Three motor leads, each 3.2 mm across and lying side by side, leave an aluminium housing through a window. Please design what protects and holds them there.

Measured from the mounting face and the motor's axis: the window is 13 x 5 mm with round ends, its centre 8 mm deep. Outside, the wall is a 20° cone, 27.8 mm in radius at the face. Inside, its radius grows from 28.1 mm at 6 mm deep to 29.2 mm at 9.7 mm, then stays so to 12.2 mm. A plate closes the space at 6 mm deep, and a can turns from 12.7 mm on. The window's cut runs on inward to a radius of 20 mm, and so leaves a groove 0.5 mm deep in the plate.

A cable tie round the leads, inside radius 25.8 mm, bears on your part when someone tugs; the tie holds 80 N. Outdoors, −10 to 90 °C. 5,000 a year.

The leads must not chafe on the window's edge, and a tug must end in the housing. A soft piece with a flange inside does both. EPDM stands weather and 90 °C. It is compression moulded in a two-plate mould that parts at the flange's inner face, with a pin for the leads' opening.

The flange is 17 x 5.5 mm. It reaches 2 mm past each end of the window and 1.2 mm past its rear edge, and its outer side follows the housing wall. Its centre is 9 mm deep, which keeps it 0.25 mm off the plate and almost 1 mm off the turning can. Its inner face is flat, at radius 25.8 mm, for the tie.

The neck is 13.2 x 5.2 mm, so the window squeezes it by 0.2 mm onto the leads. The opening has three 3 mm lobes, 0.2 mm under the leads' size, joined by a 1.6 mm waist. The neck's end follows the cone and stands 0.3 mm proud in radius.

The part in OpenSCAD (millimetres):

```openscad
// Grommet.

$fn = 96;

MOTOR_D = 63;
BASE_L = 12.2;
PLATE_T = 6;
CONE_L = 10.2;
CONE_ANGLE = 20;
EDGE_R = 1;
FACE_D = MOTOR_D - 2 * CONE_L * tan(CONE_ANGLE);
SKIRT_BORE = 58.4;
SKIRT_FLOOR_D = 56.2;
VENT_DEPTH = 9.7;
WINDOW_W = 13;
WINDOW_H = 5;
WINDOW_Z = -8;
PHASES = 3;
LEAD_D = 3.2;
GROMMET_R = 25.8;
GROMMET_SQUEEZE = 0.2;
GROMMET_PROUD = 0.3;
GROMMET_WAIST = 1.6;
// the grommet's, inside the skirt
FLANGE_W = 17;
FLANGE_H = 5.5;
FLANGE_Z = -9;

ROUND_FN = 360; // facets of the motor's large radii
eps = 0.01;

// Extrudes a profile outwards along x, centred at height z
module outwards(x, z, length) {
    translate([x, 0, z])
        rotate([90, 0, 90])
            linear_extrude(height = length)
                children();
}

module rounded_rectangle(w, h, r) {
    offset(r = r)
        square([w - 2 * r, h - 2 * r], center = true);
}

module slot(w, h) {
    hull()
        for (side = [-1, 1])
            translate([side * (w - h) / 2, 0])
                circle(d = h);
}

// Flange, which bears on the inside of the skirt
module flange() {
    intersection() {
        outwards(GROMMET_R, FLANGE_Z, MOTOR_D / 2 - GROMMET_R)
            rounded_rectangle(FLANGE_W, FLANGE_H, EDGE_R);
        rotate_extrude($fn = ROUND_FN)
            polygon([
                [0, -PLATE_T],
                [0, -BASE_L],
                [SKIRT_BORE / 2, -BASE_L],
                [SKIRT_BORE / 2, -VENT_DEPTH],
                [SKIRT_FLOOR_D / 2, -PLATE_T]
            ]);
    }
}

// Neck, which the window squeezes onto the leads; its end follows the cone
module neck() {
    intersection() {
        outwards(GROMMET_R, WINDOW_Z, MOTOR_D / 2)
            slot(WINDOW_W + GROMMET_SQUEEZE, WINDOW_H + GROMMET_SQUEEZE);
        translate([0, 0, -BASE_L])
            cylinder(
                h = BASE_L,
                r1 = FACE_D / 2 + GROMMET_PROUD + BASE_L * tan(CONE_ANGLE),
                r2 = FACE_D / 2 + GROMMET_PROUD,
                $fn = ROUND_FN
            );
    }
}

// One opening with a lobe for each lead
module lead_opening() {
    outwards(GROMMET_R - eps, WINDOW_Z, MOTOR_D / 2) {
        square([(PHASES - 1) * LEAD_D, GROMMET_WAIST], center = true);
        for (i = [0 : PHASES - 1])
            translate([(i - (PHASES - 1) / 2) * LEAD_D, 0])
                circle(d = LEAD_D - GROMMET_SQUEEZE);
    }
}

difference() {
    union() {
        flange();
        neck();
    }
    lead_opening();
}
```
